Two inductive switches tell a cart's controller that its lift is down or up. They look at the lower end of an upright steel rod, 20 mm in diameter, which rises with the lift. Please design what holds them.

Datum: the rod's axis at the level of the chassis floor, a steel plate that you may drill and tap. The rod's end is 21 mm above the floor with the lift down and 71 mm with it up, and should pass the middle of a switch in each case. The switches are M12 x 1, 45 mm long, with a range of 4 mm and two thin nuts each, 17 mm across flats. Their faces belong 2 mm from the rod. Both heights must be adjustable by about 1 mm either way. A plate 92 mm above the floor limits the height. There is no load but the cart's shaking. 300 a year.

Both switches point the same way, one 50 mm above the other, so a single upright wall holds them. I bend an angle from 3 mm DC01: the wall stands 29 mm from the rod's axis and reaches 87 mm above the floor, just under the plate. The foot points away from the rod, where a screwdriver or key can reach its two 5.5 mm holes, 32 mm apart.

Each switch has an upright slot, 12.5 mm wide and 3 mm longer than that, which gives 1.5 mm either way in height. The gap to the rod is set with the two nuts, one on each side of the wall, so it needs no slot. A width of 50 mm leaves plenty of steel beside the nuts and keeps the wall stiff when the cart shakes. It is laser-cut, bent, tumbled and zinc-plated.

The part in FreeCAD (millimetres):

```python
"""Switch bracket. Holds the low and the high switch at the end of a guide rod; slots set their heights, nuts their gaps.

z points up. The rod's axis stands at x = 0, y = 105, and the top of the chassis floor lies at z = 32.
"""

import math

import FreeCAD as App
import Part
from FreeCAD import Vector

STROKE = 50
FLOOR_Z = 32
GUIDE_BOTTOM = 53
SWITCH_D = 12
SWITCH_SET = 3
SWITCH_Z = GUIDE_BOTTOM, GUIDE_BOTTOM + STROKE  # the rod's end passes a switch's middle at each end of the stroke
BRACKET_Y, BRACKET_FOOT_Y, BRACKET_PITCH, BRACKET_T = 134, 158, 32, 3
CLEAR = {3: 3.4, 4: 4.5, 5: 5.5, 6: 6.6, 8: 9, 10: 11}
SIDES = (1, -1)


def pair(pitch, at=(0, 0)):
    return [(at[0] + i * pitch / 2, at[1]) for i in SIDES]


def at_height(points, z):
    return [Vector(x, y, z) for x, y in points]


def folded(x, end_y, wall_y, foot_z, top_z, t, r):
    """The section of a sheet bent at right angles along a centre line."""
    front, back = wall_y - t / 2, wall_y + t / 2
    bottom, top = foot_z - t / 2, foot_z + t / 2
    bend_y, bend_z = back + r, top + r
    inner = r * math.sqrt(0.5)
    outer = (r + t) * math.sqrt(0.5)
    return Part.Face(Part.Wire([
        Part.makeLine(Vector(x, end_y, bottom), Vector(x, end_y, top)),
        Part.makeLine(Vector(x, end_y, top), Vector(x, bend_y, top)),
        Part.Arc(Vector(x, bend_y, top), Vector(x, bend_y - inner, bend_z - inner), Vector(x, back, bend_z)).toShape(),
        Part.makeLine(Vector(x, back, bend_z), Vector(x, back, top_z)),
        Part.makeLine(Vector(x, back, top_z), Vector(x, front, top_z)),
        Part.makeLine(Vector(x, front, top_z), Vector(x, front, bend_z)),
        Part.Arc(Vector(x, front, bend_z), Vector(x, bend_y - outer, bend_z - outer), Vector(x, bend_y, bottom)).toShape(),
        Part.makeLine(Vector(x, bend_y, bottom), Vector(x, end_y, bottom)),
    ]))


def upright_slot(z, y, length, d, depth):
    r = d / 2
    low, high = z - length / 2, z + length / 2
    outline = Part.Wire([
        Part.makeLine(Vector(r, y, low), Vector(r, y, high)),
        Part.Arc(Vector(r, y, high), Vector(0, y, high + r), Vector(-r, y, high)).toShape(),
        Part.makeLine(Vector(-r, y, high), Vector(-r, y, low)),
        Part.Arc(Vector(-r, y, low), Vector(0, y, low - r), Vector(r, y, low)).toShape(),
    ])
    return Part.Face(outline).extrude(Vector(0, depth, 0))


foot = FLOOR_Z + BRACKET_T / 2
half_width = BRACKET_PITCH / 2 + 9
section = folded(-half_width, BRACKET_FOOT_Y + 10, BRACKET_Y, foot, SWITCH_Z[1] + 16, BRACKET_T, BRACKET_T)
bracket = section.extrude(Vector(2 * half_width, 0, 0))

holes = [
    Part.makeCylinder(CLEAR[5] / 2, BRACKET_T + 2, p)
    for p in at_height(pair(BRACKET_PITCH, (0, BRACKET_FOOT_Y)), FLOOR_Z - 1)
]
slots = [
    upright_slot(z, BRACKET_Y - BRACKET_T / 2 - 1, SWITCH_SET, SWITCH_D + 0.5, BRACKET_T + 2)
    for z in SWITCH_Z
]
for tool in holes + slots:
    bracket = bracket.cut(tool)

result = bracket
Part.show(result)
```
